We need the rear end of a sealed servo motor, for its rear bearing, brake, encoder and two connectors. Datum is the joint with the main housing.

- Main housing: 81.6 mm across, with hollow corners that lead a key to the motor's mounting screws; 74 mm bore, 6 mm deep; M4 screws at ±34.5, ±22.5 mm.
- Bearing 32 x 10: from 2.5 mm ahead to 7.5 mm behind.
- Brake, 54 mm across: face 5.3 mm ahead, three M3 threads on a 47 mm circle. Its pilot must clamp the bearing's outer ring.
- Two lead sockets, 28.4 to 33.5 mm from the axis and 45 to 112 degrees from the horizontal, pass through from the front.
- Encoder 36 mm across; its arm screws down at ±26.5 mm, 14.7 mm behind.
- Connectors: 25.7 mm square, 31 mm apart, 17 mm behind, seats 42 mm above the axis, M3 on a 19.8 mm square.
- Cover: 33 mm behind, 64 mm register, M3 on a 71 mm circle.

Loads: 111 N radial, 170 N axial, 4 N m. The earth lead ends here. IP65; 20,000 a year.

So many seats at different depths call for a casting. I use A380, die cast with a slide for the connector pad, then turned, milled and tapped.

A bearing plate crosses the drum. It is 4 mm thick at its rim but 8 mm under the brake's screws, because their pull passes through the plate to the bearing and must not distort its seat. The plate's face is 0.3 mm short of the brake, so the screws clamp the outer ring against a shoulder and never close on the casting.

A curved window above the bearing lets both sockets through. It runs on beneath the connector block and cores it out, and two 16 mm wells lead up to the connectors.

Two posts for the encoder's arm and a boss for an earth screw grow from the chamber wall. The spigot has 0.04 mm of play in its bore and a groove for a 1.5 mm O-ring, which is squeezed to 1.2 mm.

The part in build123d (millimetres):

```python
"""Rear housing. Its origin is on the axis in the joint face; Z points ahead, to the shaft's tip, and Y points up."""

import functools
import math
from build123d import *

FRAME = 82
DRAFT = 1
LEAD_IN = 0.5
HOUSING_L = 169.5
BODY_W, CROWN_R = 81.6, 110  # across the crowned sides
NOTCH, NOTCH_R, NOTCH_DRAFT = 26.5, 7, 3  # hollow corners that lead a key to the mounting screws
RIDGE_R = 2
TIE_X, TIE_Y = 34.5, 22.5  # the four screws of the rear housing
BOSS_DRAFT = 3
REGISTER_D, REGISTER_L = 74, 5
REAR_L, FOOT_T = 33, 4
DRUM_D = 70
LUG_PCD, LUG_R, LUG_BLEND = 71, 3.8, 4
BLOCK_W, BLOCK_L, BLOCK_TOP, BLOCK_R = 60, 26.5, 42, 0.6
SWIVEL_GAP, SWIVEL_AT = 31, -17
PLAY = 0.04
GROOVE_W = 2.1
GROOVE_DEEP = 1.2
PLATE_T = 4
CHAMBER_D, CHAMBER_DRAFT = 61.4, 1.5
REAR_OD = 32
REAR_AT = -7.5
HUB_D, HUB_AT, SHOULDER_D = 38.4, -10, 27
CLAMP_D, CLAMP_T, CLAMP_DRAFT = 54.4, 8, 20  # the plate is thicker under the brake's screws, so that their pull leaves the bearing's seat round and square
WINDOW_ID, WINDOW_OD, WINDOW_SPAN, WINDOW_AT, WINDOW_END_AT = 55, 68.4, 92, -26.5, -21
SHUT_OFF = 3.5  # where steel shuts on steel in the die
FOOT_SAVER_X, FOOT_SAVER_Y, FOOT_SAVER_D, FOOT_SAVER_DEEP = 20.5, 34.7, 4.5, 8
WELL_D = 16
POST_X, POST_D = 26.5, 7
EARTH_R, EARTH_ANGLE, EARTH_AT = 26.5, 145, -10
LID_REGISTER_D, LID_REGISTER_L = 64, 4.5
CLEAR = {2.5: 2.9, 3: 3.4, 4: 4.5}
PITCH = {2.5: 0.45, 3: 0.5, 4: 0.7, 5: 0.8}
LUG_THREAD = 8
PAD_THREAD = 5.3
POST_THREAD = 7.5
TAIL_AT = -182
BRAKE_PCD = 47
ENCODER_AT = 2.5
ARM_T = 0.3
BASE_HOLES = 19.8
POST_AT = TAIL_AT + HOUSING_L - ENCODER_AT + ARM_T
TIE_HOLES = [(sx * TIE_X, sy * TIE_Y) for sx, sy in ((1, 1), (-1, 1), (-1, -1), (1, -1))]
BASE_SCREWS = [(sx * BASE_HOLES / 2, sy * BASE_HOLES / 2) for sx, sy in ((1, 1), (-1, 1), (-1, -1), (1, -1))]


def slope(degrees):
    return math.tan(math.radians(degrees))


def polar(radius, degrees):
    return radius * math.cos(math.radians(degrees)), radius * math.sin(math.radians(degrees))


LUG_HOLES = [polar(LUG_PCD / 2, 45 + 90 * k) for k in range(4)]
BRAKE_HOLES = [polar(BRAKE_PCD / 2, 90 + 120 * k) for k in range(3)]
POST_HOLES = [(POST_X, 0), (-POST_X, 0)]
WELLS = [(SWIVEL_GAP / 2, -SWIVEL_AT), (-SWIVEL_GAP / 2, -SWIVEL_AT)]  # on the connector pad
PAD_HOLES = [(x + dx, y + dy) for x, y in WELLS for dx, dy in BASE_SCREWS]
PAD = Plane((0, BLOCK_TOP, 0), x_dir=(1, 0, 0), z_dir=(0, 1, 0))


def half_section(*corners):
    """The section that a round piece is revolved from: corners are (radius, z), or (radius, z, fillet)."""
    with BuildSketch(Plane.XZ) as section:
        with BuildLine():
            Polyline(*[c[:2] for c in corners], close=True)
        make_face()
        for corner in corners:
            if len(corner) > 2:
                fillet(section.vertices().sort_by_distance(corner[:2])[0], corner[2])
    return section.sketch


def drilled(d, depth):
    """The depth of the core hole under a thread of that depth."""
    return depth + 3 * PITCH[d]


def tapped_hole(d, depth):
    """A blind thread below z = 0, with its core hole and the drill's point."""
    core, floor = (d - PITCH[d]) / 2, -drilled(d, depth)
    with BuildPart() as hole:
        revolve(half_section((0, 0), (d / 2, 0), (d / 2, -depth), (core, -depth), (core, floor), (0, floor - core * slope(20))), Axis.Z)
    return hole.part


def facing_rear(z):
    return Plane((0, 0, z), x_dir=(1, 0, 0), z_dir=(0, 0, -1))


def body_section():
    """Four crowned sides and four hollow corners."""
    with BuildSketch() as section:
        Rectangle(2 * FRAME, 2 * FRAME)
        for angle in range(0, 360, 90):
            with Locations(Location(polar(BODY_W / 2 - CROWN_R, angle), angle + 180)):
                Circle(CROWN_R, mode=Mode.INTERSECT)
        lean = NOTCH - (FRAME - NOTCH) * slope(NOTCH_DRAFT)
        with PolarLocations(0, 4):
            Polygon((NOTCH, NOTCH), (FRAME, lean), (FRAME, FRAME), (lean, FRAME), align=None, mode=Mode.SUBTRACT)
        fillet([v for v in section.vertices() if abs(abs(v.X) - abs(v.Y)) > 1], RIDGE_R)
        fillet([v for v in section.vertices() if abs(abs(v.X) - abs(v.Y)) < 1], NOTCH_R)
    return section.sketch


def drum_section(inset=0):
    """A circle with four blended screw lugs."""
    drum, lug, blend, pitch = DRUM_D / 2 - inset, LUG_R - inset, LUG_BLEND + inset, LUG_PCD / 2
    spread = math.degrees(math.acos(((drum + blend) ** 2 + pitch**2 - (lug + blend) ** 2) / (2 * (drum + blend) * pitch)))
    with BuildSketch() as section:
        with BuildLine():
            for angle in range(45, 360, 90):
                centre = Vector(polar(pitch, angle))
                before, after = (centre + (Vector(polar(drum + blend, angle + side * spread)) - centre) * (lug / (lug + blend)) for side in (-1, 1))
                RadiusArc(polar(drum, angle - spread), before, blend)
                ThreePointArc(before, polar(pitch + lug, angle), after)
                RadiusArc(after, polar(drum, angle + spread), blend)
                CenterArc((0, 0), drum, angle + spread, 90 - 2 * spread)
        make_face()
    return section.sketch


@functools.cache
def rear_body():
    """The outside of the rear housing, which parts at the back of its foot."""
    with BuildPart() as body:
        extrude(Plane.XY.offset(-FOOT_T) * body_section(), amount=FOOT_T, taper=DRAFT)
        extrude(facing_rear(-FOOT_T) * drum_section(), amount=REAR_L - FOOT_T, taper=DRAFT)
        lean = BLOCK_L * slope(DRAFT)
        with BuildSketch(PAD) as block:
            Polygon((-BLOCK_W / 2, FOOT_T), (BLOCK_W / 2, FOOT_T), (BLOCK_W / 2 - lean, FOOT_T + BLOCK_L), (lean - BLOCK_W / 2, FOOT_T + BLOCK_L), align=None)
            fillet(block.vertices().group_by(Axis.Y)[-1], BLOCK_R)
        extrude(amount=-BLOCK_TOP)
    return body.part


@functools.cache
def rear_chamber():
    """The cored room for the encoder, with the bearing's hub, the seat of the brake's screws, the posts of the torque arm and the earth boss"""
    floor, seat = REGISTER_L - PLATE_T, REGISTER_L - CLAMP_T
    mouth = CHAMBER_D / 2 + (REAR_L + floor) * slope(CHAMBER_DRAFT)
    root = HUB_D / 2 + (seat - HUB_AT) * slope(BOSS_DRAFT)
    toe = CLAMP_D / 2 + (floor - seat) * slope(CLAMP_DRAFT)
    with BuildPart() as chamber:
        revolve(half_section((0, HUB_AT), (HUB_D / 2, HUB_AT, 1), (root, seat, 1), (CLAMP_D / 2, seat, 0.8), (toe, floor, 0.8), (CHAMBER_D / 2, floor, 0.8), (mouth, -REAR_L), (0, -REAR_L)), Axis.Z)
        for radius, angle, top in ((POST_X, 0, POST_AT), (POST_X, 180, POST_AT), (EARTH_R, EARTH_ANGLE, EARTH_AT)):
            with BuildSketch(facing_rear(floor)):
                with PolarLocations(radius + POST_D, 1, -angle):
                    SlotCenterToCenter(2 * POST_D, POST_D + 2 * (floor - top) * slope(2 * DRAFT))
            extrude(amount=floor - top, taper=2 * DRAFT, mode=Mode.SUBTRACT)
    return chamber.part


def lead_window():
    """The way of the stator's and the brake's sockets through the bearing plate; it runs on under the connector block and cores it out"""
    with BuildPart() as window:
        for deep, span in ((0, WINDOW_SPAN), (REGISTER_L + 1 - WINDOW_AT, WINDOW_SPAN - 3)):
            inner, outer = WINDOW_ID / 2 + deep * slope(SHUT_OFF), WINDOW_OD / 2 - deep * slope(DRAFT)
            with BuildSketch(Plane.XY.offset(REGISTER_L + 1 - deep)):
                SlotArc(Edge.make_circle((inner + outer) / 2, start_angle=90 - span / 2, end_angle=90 + span / 2), outer - inner)
        loft(ruled=True)
        with Locations(*[(x, y, WINDOW_END_AT) for x, y in LUG_HOLES[:2]]):  # its ends stop short of the cover's screws
            Cone(2 * LUG_R + REAR_L * slope(BOSS_DRAFT), 2 * LUG_R, REAR_L, align=(Align.CENTER, Align.CENTER, Align.MAX), mode=Mode.SUBTRACT)
    return window.part


def foot_savers():
    """Cored holes that take the mass out of the corners of the connector block"""
    with BuildPart() as savers:
        with BuildSketch(Plane.XY.offset(1)):
            with Locations((FOOT_SAVER_X, FOOT_SAVER_Y), (-FOOT_SAVER_X, FOOT_SAVER_Y)):
                Circle(FOOT_SAVER_D / 2)
        extrude(amount=-FOOT_SAVER_DEEP - 1, taper=BOSS_DRAFT)
    return savers.part


def lead_wells():
    """The cored ways from the chamber up to the connectors"""
    with BuildPart() as wells:
        with BuildSketch(PAD):
            with Locations(*WELLS):
                Circle(WELL_D / 2)
        extrude(amount=-BLOCK_TOP / 2 - 2, taper=2 * DRAFT)
    return wells.part


def spigot_outline(register_d, length, play):
    """A register's spigot with its O-ring groove and lead-in, as (radius, z) from the joint face"""
    r, floor = (register_d - play) / 2, register_d / 2 - GROOVE_DEEP
    near, far = (length - GROOVE_W) / 2, (length + GROOVE_W) / 2
    return [(r, 0), (r, near), (floor, near), (floor, far), (r, far), (r, length - 0.3), (r - 0.3, length)]


REAR_BORE = [(REAR_OD / 2 + LEAD_IN, REGISTER_L), (REAR_OD / 2, REGISTER_L - LEAD_IN), (REAR_OD / 2, REAR_AT), (SHOULDER_D / 2, REAR_AT), (SHOULDER_D / 2, HUB_AT)]
LID_BORE = [(LID_REGISTER_D / 2 + 0.3, -REAR_L), (LID_REGISTER_D / 2, 0.8 - REAR_L), (LID_REGISTER_D / 2, LID_REGISTER_L + 0.5 - REAR_L)]

with BuildPart() as rear:
    add(rear_body())
    revolve(half_section((0, 0), *spigot_outline(REGISTER_D, REGISTER_L, PLAY), (0, REGISTER_L)), Axis.Z)
    add(rear_chamber(), mode=Mode.SUBTRACT)
    add(lead_window(), mode=Mode.SUBTRACT)
    add(lead_wells(), mode=Mode.SUBTRACT)
    add(foot_savers(), mode=Mode.SUBTRACT)
    revolve(half_section((0, REGISTER_L), *REAR_BORE, (0, HUB_AT)), Axis.Z, mode=Mode.SUBTRACT)
    revolve(half_section((0, -REAR_L), *LID_BORE, (0, LID_BORE[-1][1])), Axis.Z, mode=Mode.SUBTRACT)
    with Locations(*TIE_HOLES):
        Hole(CLEAR[4] / 2, FOOT_T)
    with Locations(Plane.XY.offset(REGISTER_L)), Locations(*BRAKE_HOLES):
        Hole(CLEAR[3] / 2, CLAMP_T + 1)
    with Locations(facing_rear(-REAR_L)), Locations(*LUG_HOLES):
        add(tapped_hole(3, LUG_THREAD), mode=Mode.SUBTRACT)
    with Locations(facing_rear(POST_AT)), Locations(*POST_HOLES):
        add(tapped_hole(3, POST_THREAD), mode=Mode.SUBTRACT)
    with Locations(facing_rear(EARTH_AT)), PolarLocations(EARTH_R, 1, -EARTH_ANGLE):
        add(tapped_hole(3, POST_THREAD), mode=Mode.SUBTRACT)
    with Locations(PAD), Locations(*PAD_HOLES):
        add(tapped_hole(3, PAD_THREAD), mode=Mode.SUBTRACT)

result = rear.part
```
